This lid closes a robot joint's electronics and is also the face that bolts to the robot's link. Datum: the seam with the base, z = 0, in mm.

- Base: 69 diameter, front flat 32.5 from the axis, M2 threads on a 45 square for countersunk screws; two 2 mm dowels stand 3 high at (13.25, 22.95) and (-13.25, -22.95).
- Link: four M3 on a 30 square, entering 8; its face lies at most 6 above the seam. Nothing may stand proud.
- Board: 58 diameter, 1 thick, on the seam, with 7.2 holes at the M3 places and 5 free below. A tongue 16.6 wide reaches the flat. Two M2 screws hold the board at (-13.25, 22.95) and (13.25, -22.95); their heads are 4 wide, tops at 2.6.
- At the flat: socket 7.4 wide, top at 2.9, x = -2.6, with low tabs 8.8 wide; lamp at x = 5.2.
- Switch, 4.5 x 6.3, set from outside at y = 8.
- Transistor tops at 1.9 need a 1.7 gap for a heat pad.
- 500 N in any direction, 34 mm below the link face. 1,500 a year.

The M3 screws want 8 mm of thread, yet the lid may be only 6 mm high. I make it 5 mm and let four 6 mm bosses hang 3 mm below the seam, through the board's holes.

The side force makes 500 x 0.034 = 17 N m at the link. Along the diagonal that pulls 17/0.0424 = 400 N on one boss. Ribs at least 6.4 mm wide tie each boss to its M2 screw, so the 1.4 mm roof doesn't carry this alone. Two of the ribs also take the dowels.

The roof's underside lies at 3.6, which sets the 1.7 mm pad gap. Each M2 screw on the 45 square has a countersink under a 0.35 mm counterbore, which keeps the head below the link face.

Openings in the 2 mm front wall follow the tongue, socket, tabs and lamp. A 5.5 x 7 mm window reaches the switch. Material is 6061, turned from bar, milled inside and out, then anodised; it conducts the transistors' heat to the link.

The model, in build123d:

```python
"""Cover. z = 0 is the seam."""

import math
from build123d import *

BODY_D = 69
COVER_H = 5
FLAT_Y = 32.5  # the connector flat, from the axis
EDGE = 0.3  # broken edges and small lead-ins
SEAM_EDGE = 0.15
MOUNT_SQUARE = 30
MOUNT_DEPTH = 8
MOUNT_MOUTH = 4
SCREW_SQUARE = 45
SCREW_HOLE = 2.2
SCREW_SINK, SCREW_SINK_DEPTH = 4.2, 0.35  # a counterbore over the cone keeps the heads under the mounting face
WINDOW_W, WINDOW_L, WINDOW_Y, WINDOW_R = 5.5, 7, 8, 0.8
M3 = (3, 0.5)
ROOM_D, FRONT_WALL, CORNER_R = 66, 2, 3
POST_PCD, POST_ANGLE = 53, 60
DOWEL_SLIP = 2.03
DOWEL_ROOM = 4
ROOF_T, BOSS_D, RIB_W, BOARD_PLAY = 1.4, 6, 6.4, 0.2
BOARD_ROOM_D = 58.6
TONGUE_OPENING_W = 17.2
SERVICE_OPENING_W, SERVICE_OPENING_H = 7.9, 3.1
TAB_OPENING_W, TAB_OPENING_H = 9.8, 1.5
LAMP_OPENING_W, LAMP_OPENING_H = 2.4, 1.9
BOARD_T = 1
SERVICE_X = -2.6
LAMP_X = 5.2
COVER_SCREW_HEAD = 4
UP = (Align.CENTER, Align.CENTER, Align.MIN)
DOWN = (Align.CENTER, Align.CENTER, Align.MAX)


def polar(r, degrees):
    return r * math.cos(math.radians(degrees)), r * math.sin(math.radians(degrees))


def mirrored(x, y):
    return [(x, y), (-x, y), (-x, -y), (x, -y)]


MOUNTS = mirrored(MOUNT_SQUARE / 2, MOUNT_SQUARE / 2)
SCREWS = mirrored(SCREW_SQUARE / 2, SCREW_SQUARE / 2)
POSTS = mirrored(*polar(POST_PCD / 2, POST_ANGLE))
POST_FEET = mirrored(*polar(ROOM_D / 2, POST_ANGLE))
RIB_ENDS = mirrored(*polar(BODY_D / 2, 45))
DOWELS = POSTS[0::2]


def rims(part, *places):
    """The circular edges at each (diameter, height)."""
    return [e for e in part.edges().filter_by(GeomType.CIRCLE)
            if any(abs(2 * e.radius - d) < 1e-3 and abs(e.arc_center.Z - z) < 1e-3 for d, z in places)]


def lug(corners, radius):
    """A polygon grown by a radius."""
    with BuildSketch(mode=Mode.PRIVATE) as s:
        with BuildLine():
            Polyline(*corners, close=True)
        make_face()
        offset(amount=radius)
    face = s.sketch.face()
    return face if face.normal_at().Z > 0 else -face


def room(lugs):
    """The cover's pocket: round, flat at the front, less its lugs, with corners that a cutter reaches."""
    with BuildSketch(mode=Mode.PRIVATE) as s:
        Circle(ROOM_D / 2)
        with Locations((0, FRONT_WALL - FLAT_Y)):
            Rectangle(BODY_D, BODY_D, align=(Align.CENTER, Align.MAX), mode=Mode.SUBTRACT)
        add(lugs, mode=Mode.SUBTRACT)
        offset(amount=-CORNER_R)
        offset(amount=CORNER_R)
    return s.sketch


def cover_room():
    """Ribs tie each mounting boss to its cover screw; two of them also take the dowels."""
    ribs = [lug([MOUNTS[k], RIB_ENDS[k], POST_FEET[k], POSTS[k]], RIB_W / 2) for k in (0, 2)]
    for k in (1, 3):
        with BuildSketch(mode=Mode.PRIVATE) as rib:
            SlotArc(Edge.make_line(MOUNTS[k], RIB_ENDS[k]), RIB_W)
        ribs.append(rib.sketch.face())
    return room(ribs)


def switch_window():
    with BuildSketch(mode=Mode.PRIVATE) as s:
        with Locations((0, WINDOW_Y)):
            RectangleRounded(WINDOW_W, WINDOW_L, WINDOW_R)
    return s.sketch


COVER_OPENINGS = [(0, TONGUE_OPENING_W, BOARD_T + BOARD_PLAY), (SERVICE_X, TAB_OPENING_W, TAB_OPENING_H),
                  (SERVICE_X, SERVICE_OPENING_W, SERVICE_OPENING_H), (LAMP_X, LAMP_OPENING_W, LAMP_OPENING_H)]
OPENING_L = 8  # from the body's outline inward, past the wall

outline_room, window = cover_room(), switch_window()
with BuildPart() as cover:
    Cylinder(BODY_D / 2, COVER_H, align=UP)
    chamfer(rims(cover, (BODY_D, 0)), SEAM_EDGE)
    with Locations((0, -FLAT_Y, 0)):
        Box(BODY_D, BODY_D, COVER_H, align=(Align.CENTER, Align.MAX, Align.MIN), mode=Mode.SUBTRACT)
    chamfer(cover.edges().group_by(Axis.Z)[-1], EDGE)
    extrude(outline_room, amount=COVER_H - ROOF_T, dir=(0, 0, 1), mode=Mode.SUBTRACT)
    Cylinder(BOARD_ROOM_D / 2, BOARD_T + BOARD_PLAY, align=UP, mode=Mode.SUBTRACT)
    for x, width, height in COVER_OPENINGS:
        with Locations((x, -BODY_D / 2, 0)):
            Box(width, OPENING_L, height, align=(Align.CENTER, Align.MIN, Align.MIN), mode=Mode.SUBTRACT)
    extrude(window, amount=COVER_H, dir=(0, 0, 1), mode=Mode.SUBTRACT)
    with Locations([(x, y, COVER_H) for x, y in MOUNTS]):
        Cylinder(BOSS_D / 2, MOUNT_DEPTH, align=DOWN)
    chamfer(rims(cover, (BOSS_D, COVER_H - MOUNT_DEPTH)), EDGE)
    with Locations([(x, y, COVER_H) for x, y in MOUNTS]):
        CounterSinkHole(M3[0] / 2, MOUNT_MOUTH / 2, counter_sink_angle=90)
    with Locations([(x, y, COVER_H) for x, y in SCREWS]):
        Cylinder(SCREW_SINK / 2, SCREW_SINK_DEPTH, align=DOWN, mode=Mode.SUBTRACT)
    with Locations([(x, y, COVER_H - SCREW_SINK_DEPTH) for x, y in SCREWS]):
        CounterSinkHole(SCREW_HOLE / 2, COVER_SCREW_HEAD / 2, counter_sink_angle=90)
    with Locations([(x, y, 0) for x, y in DOWELS]):
        Cylinder(DOWEL_SLIP / 2, DOWEL_ROOM, align=UP, mode=Mode.SUBTRACT)
    chamfer(rims(cover, (DOWEL_SLIP, BOARD_T + BOARD_PLAY)), EDGE)

result = cover.part
```
